Job: a removable cover for the front and sides of the stand under a robot's lidar. It is the first thing that rain, a water jet or a stick will hit.

Zero is the lidar's axis at the level of its underside, x rearward, z up, in mm. The stand's top is at z 0. It is 105.8 wide and runs from x −71.7 to 47. It offers M4 threads on top at (−63, ±42), and in each side at x 17, z −19 and x −14, z −51.

The nose below slopes up rearward at 41.1° and passes z −57 at x 0. A sponge strip, 10 × 2 and 102 long, is glued across it with its front edge at x −75; the cover should squeeze it by about a third. The lidar looks out from z 4 upward, so nothing may stand higher, screw heads included. We build 200 a year.

Three walls and a lip from one sheet cover everything that shows. I use 1.52 mm DC01, laser cut, folded, welded shut at the two corners between lip and side walls, and powder coated. Unwelded, each would leave a hole of about 3 mm at the front for a jet.

The front wall is 110 mm wide and about 120 high. At its top a 20 mm lip turns back and rests on the stand, which fixes the height. Lip and button heads together rise 3.7 mm, just under the lidar's view.

The side walls taper with the nose and stop 0.5 mm above it. They leave 0.6 mm a side to the stand, so the cover slides on over paint and bend error. Behind the front fold and the lip's welds they are free, and the screws spring them in. There is no rear wall, so the cover comes off forwards.

The front wall's lower edge leaves 1.4 mm over the nose at its inner corner, squeezing the strip by 31%. That stops a jet from running up the slope into the stand. Six 4.5 mm holes take the screws.

The model, in build123d:

```python
"""The cover; its lip lies on the stand. Drawn in the robot's coordinates: the brief's zero lies at (-163, 0, 503), with x and z the same way."""

import math
from build123d import *

SIDES = (-1, 1)  # left, right
CLEAR = {3: 3.4, 4: 4.5, 5: 5.5, 6: 6.6, 8: 9, 10: 11}  # ISO 273 medium
RIVET_HEAD = 1
SKIN = 1.52
FRAME_TOP = 492.5
SHELF_Z = FRAME_TOP + RIVET_HEAD + SKIN
NOSE_X = -255
NOSE_HIGH = 366
SHOULDER_X = -107
SLOPE = math.atan2(SHELF_Z - NOSE_HIGH, SHOULDER_X - NOSE_X)
PEDESTAL_X, PEDESTAL_Y, PEDESTAL_Z = -238, 55, 503
PEDESTAL_END = -116
PEDESTAL_SCREWS, PEDESTAL_LIP, LIP_SCREW_X, LIP_SCREW_Y = [(-146, 484), (-177, 452)], 20, -226, 42
TOP = (Align.CENTER, Align.CENTER, Align.MAX)
UP = (0, 0, 1)
ASTERN = (1, 0, 0)


def spot(point, normal=UP, x_dir=None):
    """A place on a face; its z points out of the face."""
    return Plane(point, x_dir or ((0, 1, 0) if abs(Vector(normal).X) > 0.99 else Vector(1, 0, 0) - Vector(normal) * Vector(normal).X), normal).location


def holes(places, d, depth):
    with Locations(*places):
        Cylinder(d / 2, depth, align=TOP, mode=Mode.SUBTRACT)


def folded(facets, thickness, inward):
    """A sheet folded at a radius of one thickness. facets: (corners of the outer face, number of the facet that it is bent from).
    The metal lies toward inward of the first facet. Other edges that meet are left open for a corner weld."""
    rings = [[Vector(*p) for p in points] for points, _ in facets]

    def normal(ring):
        return sum((a.cross(b) for a, b in zip(ring, ring[1:] + ring[:1])), Vector()).normalized()

    def shared(i, j):
        edges = lambda ring: list(zip(ring, ring[1:] + ring[:1]))
        return [(a, b, (a - c).length < 1e-6) for a, b in edges(rings[i]) for c, d in edges(rings[j]) if min((a - c).length + (b - d).length, (a - d).length + (b - c).length) < 1e-6]

    for k, (_, parent) in enumerate(facets):
        if shared(k, parent)[0][2] if k else normal(rings[0]).dot(Vector(inward)) > 0:
            rings[k].reverse()
    normals, faces, bends = [normal(ring) for ring in rings], [], []
    for i, ring in enumerate(rings):
        face = Face(Wire.make_polygon(ring))
        for j in range(len(rings)):
            for a, b, _ in shared(i, j) if i != j else []:
                along = (b - a).normalized()
                into, angle = normals[i].cross(along), math.radians(normals[i].get_angle(normals[j]))
                convex = normals[j].dot(into) < 0
                bent = j == facets[i][1] or i == facets[j][1]
                radius = thickness * (2 if convex else 1)
                back = radius * math.tan(angle / 2) if bent else thickness * math.tan(angle / 2) + 0.2
                past = 2.5 * thickness if bent else thickness
                start, end, depth = a - along * past, b + along * past, back
                face -= Face(Wire.make_polygon([start - into * 0.01, end - into * 0.01, end + into * depth, start + into * depth]))
                if bent:
                    for tip, way in ((a, -1), (b, 1)):
                        if face.is_inside(tip + along * way * (past + 0.1) + into * (back + thickness)) and face.is_inside(tip + along * way * (past + 0.1) + into * 0.05):
                            relief = [tip, tip + along * way * past]
                            face -= Face(Wire.make_polygon(relief + [p + into * (back + thickness) for p in relief[::-1]]))
                    bends.append((i, j, a + into * back, along, angle, radius if convex else -radius, (b - a).length))
        faces.append(max(face.faces(), key=lambda f: f.area))

    def span(i, start, along, length):
        """How far the facet's edge runs along the line where its bend begins."""
        on = [(Vector(v) - start).dot(along) for v in faces[i].vertices() if (Vector(v) - start).cross(along).length < 1e-4]
        on = [s for s in on if -3 * thickness < s < length + 3 * thickness]
        return max(min(on), 0), min(max(on), length)

    solids = [Solid.extrude(face, -n * thickness) for face, n in zip(faces, normals)]
    for i, j, start, along, angle, radius, length in bends:
        if i == facets[j][1]:
            other = next(bend for bend in bends if bend[:2] == (j, i))
            mine, theirs = span(i, start, along, length), span(j, *other[2:4], length)
            a, b = start + along * max(mine[0], length - theirs[1]), start + along * min(mine[1], length - theirs[0])
            strip = Face(Wire.make_polygon([a, b, b - normals[i] * thickness, a - normals[i] * thickness]))
            solids.append(Solid.revolve(strip, math.degrees(angle), Axis(start - normals[i] * radius, normals[i].cross(normals[j]))))
    return solids[0].fuse(*solids[1:], tol=1e-4).clean()


def both(points):
    """A symmetric outline from the corners of its right half."""
    return [*points, *[(x, -y, z) for x, y, z in points[::-1]]]


def side_of(side, points):
    return [(x, side * y, z) for x, y, z in points]


def slope_z(x):
    return NOSE_HIGH + (x - NOSE_X) * math.tan(SLOPE)


WALL_HOLES = [spot((x, s * PEDESTAL_Y, z), (0, s, 0)) for s in SIDES for x, z in PEDESTAL_SCREWS]
LIP_HOLES = [spot((LIP_SCREW_X, s * LIP_SCREW_Y, PEDESTAL_Z + SKIN)) for s in SIDES]
PEDESTAL_HOLES = WALL_HOLES + LIP_HOLES

edge = [(PEDESTAL_X, PEDESTAL_Y, slope_z(PEDESTAL_X + 2 * SKIN) + 0.5), (PEDESTAL_X, PEDESTAL_Y, PEDESTAL_Z + SKIN)]
lip = (PEDESTAL_X + PEDESTAL_LIP, *edge[1][1:])
wall = [*edge, lip, (lip[0] + 6, PEDESTAL_Y, PEDESTAL_Z), (PEDESTAL_END, PEDESTAL_Y, PEDESTAL_Z), (PEDESTAL_END, PEDESTAL_Y, slope_z(PEDESTAL_END) + 0.5), (PEDESTAL_X + 2 * SKIN, *edge[0][1:])]
with BuildPart() as pedestal:
    add(folded([(both(edge), None), (both([edge[1], lip]), 0), *[(side_of(s, wall), 0) for s in SIDES]], SKIN, ASTERN))
    holes(PEDESTAL_HOLES, CLEAR[4], SKIN)

result = pedestal.part
```
